A pump's 24 V drive sits in a box on the flat side of the pump. This part is the body between two end plates. Lengths are from its rear end, heights from its underside.
- End plates: 50 × 137, each held by four M2.5 screws, 4 in from the edges.
- Board: 114.6 long, 127.4 high, 1.6 thick. It slides in from the front, fixed to the front plate, with its parts facing the pump.
- Pump side: M4 threads at (91, 64), (9, 64) and (91, 14), length first. Their screws are driven from the far side through tubes 10 across that bear on the wall next to the pump.
- A connector with a flange 39 across and 3 thick stands out of the pump at (61, 31). A cable with a braided sleeve slides through there whenever the drive is taken off.
- The board's heat must flow into the pump.
- 1,500 a year.

All that the board and plates need runs the full length, so one extruded section can hold it, and 1,500 pieces a year pay for the die. Milling a box this deep would cost far more time. I saw the 50 × 137 profile to 115 long.

The walls are 3 thick. A thickened corner, 8 × 8, gives each M2.5 screw its metal at both ends. Beside the two corners away from the pump a small rib forms a slot 2.1 wide, which guides the 1.6 board with 0.5 of play.

The side walls are drilled afterwards: three 4.5 holes next to the pump, and opposite them 10.1 holes for the tubes. The window is 41 across, 1 mm clear of the connector's flange all round. Both its edges have a 0.8 chamfer, because the cable rubs there.

6063-T6 extrudes cleanly, conducts heat well and is anodised.

By itself, though, the board's heat has no good way into that metal. The board sits loose in its slots, and the 5 of air between its back and the far wall conducts only about 0.07 W per kelvin: 10 W would need 140 K. So the far wall has two 3.4 holes, at (40, 68) and (40, 92). M3 × 6 screws through them draw an aluminium plate, 40 × 40 and 4.3 thick, against the wall. A 0.5 insulating, adhesive heat pad holds that plate to the board's back. Plate and pad are 4.8 together, so they slide in clear of the wall, and the screws then bow the board by less than 0.5.

The pad, at 1 W/(m K), passes 1 × 0.0016 / 0.0005 = 3.2 W per kelvin. From the plate's lower edge the heat has 110 to go, down the far wall and along the underside to the pump: 200 × 0.003 × 0.115 / 0.11 = 0.63 W per kelvin. One after the other they pass about 0.5, so 10 W need about 20 K from the board's back to the pump.

I ask the board's designer to add the plate and pad, centred on (40, 80), and to set the power parts in front of them. Plated holes under those parts must bring the heat through the board, and its back must be free of solder tails there.

The part in FreeCAD (millimetres):

```python
"""Drive case. Along z from its rear end, y up from its underside; +x is the side that lies on the pump."""

import FreeCAD as App
import Part
from FreeCAD import Vector
from math import radians, tan

G18 = 9.73
G14 = 13.16
CORE = {2.5: 2.05, 3: 2.5, 4: 3.3, 5: 4.2, 6: 5, 8: 6.8, G18: 8.8, G14: 11.8}  # tap drills
THREAD = {2.5: 10, 3: 7, 4: 9}  # tapped depths
CLEAR = {2.5: 2.9, 3: 3.4, 4: 4.5, 5: 5.5}  # clearance holes
BASE_D = 124
Z_LEADS = 31
DRIVE_SCREWS = [(-30, 64), (52, 64), (-30, 14)]  # toward the rear from the window's middle, height
HEAT_SCREWS = [(21, 68), (21, 92)]  # likewise; they draw the board's heat plate against the far wall
BOX_W, BOX_H, BOX_L, BOX_WALL, PLATE_T, BOX_RIB, BOX_DIP, BOX_BOSS, BOX_ROUND = 50, 137, 115, 3, 8, 5, 1.5, 8, 1.5
BOX_Y = -BASE_D / 2 + PLATE_T
PLATE_SCREWS = [(side * (BOX_W / 2 - 4), z) for side in (-1, 1) for z in (4, BOX_H - 4)]
BOARD_SLOT = 2.1
LEADS_WINDOW, WINDOW_EDGE = 41, 0.8  # chamfered on both sides, as the braided cable slides through
TUBE_D = 10


def drilled(d, depth, tap, tap_depth):
    """The room of a blind hole with its drill point, from z = 0 downward."""
    point = d / 2 * tan(radians(20))
    core = Part.makeCylinder(d / 2, depth, Vector(0, 0, -depth))
    tip = Part.makeCone(0, d / 2, point, Vector(0, 0, -depth - point))
    thread = Part.makeCylinder(tap / 2, tap_depth, Vector(0, 0, -tap_depth))
    return core.multiFuse([tip, thread]).removeSplitter()


def tapped(d, depth):
    return drilled(CORE[d], depth + d / 2, d, depth)


FLIP = App.Rotation(Vector(1, 0, 0), 180)


def bar(x, y, w, h):
    """A bar as long as the case, centred on x, y."""
    return Part.makeBox(w, h, BOX_L, Vector(x - w / 2, y - h / 2, 0))


def long_edges(shape):
    return [e for e in shape.Edges if abs(e.Length - BOX_L) < 0.01]


def case_body():
    body = bar(0, BOX_H / 2, BOX_W, BOX_H)
    body = body.makeFillet(BOX_ROUND, long_edges(body))
    body = body.cut([bar(0, y, BOX_W - 2 * BOX_RIB, 2 * BOX_DIP) for y in (0, BOX_H)])
    body = body.cut(bar(0, BOX_H / 2, BOX_W - 2 * BOX_WALL, BOX_H - 2 * (BOX_DIP + BOX_WALL)))
    inside = []
    for side in (-1, 1):
        y = BOX_H / 2 + side * (BOX_H - BOX_BOSS - 2) / 2
        for x in (-(BOX_W - BOX_BOSS - 2) / 2, (BOX_W - BOX_BOSS - 2) / 2):
            inside.append(bar(x, y, BOX_BOSS - 2, BOX_BOSS - 2))
        # ribs that guide the board
        y = BOX_H / 2 + side * (BOX_H - BOX_BOSS - 4) / 2
        inside.append(bar(BOX_BOSS + BOARD_SLOT + 1 - BOX_W / 2, y, 2, BOX_BOSS - 4))
    body = body.multiFuse(inside).removeSplitter()
    return body.makeFillet(0.4, [e for e in long_edges(body) if abs(e.CenterOfMass.x) < BOX_W / 2 - BOX_ROUND - 0.1])


holes = []
for x, y in PLATE_SCREWS:
    for end in (App.Placement(Vector(x, y, BOX_L), App.Rotation()), App.Placement(Vector(x, y, 0), FLIP)):
        holes.append(tapped(2.5, THREAD[2.5]).transformed(end.toMatrix()))
for d, side, places in ((CLEAR[4], 1, DRIVE_SCREWS), (LEADS_WINDOW, 1, [(0, Z_LEADS)]), (TUBE_D + 0.1, -1, DRIVE_SCREWS), (CLEAR[3], -1, HEAT_SCREWS)):
    for y, z in places:
        holes.append(Part.makeCylinder(d / 2, BOX_WALL, Vector(side * BOX_W / 2, z, BOX_L + BOX_Y - y), Vector(-side, 0, 0)))

case = case_body().cut(holes)
window = [e for e in case.Edges if isinstance(e.Curve, Part.Circle) and abs(e.Curve.Radius - LEADS_WINDOW / 2) < 0.01]
result = case.makeChamfer(WINDOW_EDGE, window)
Part.show(result)
```
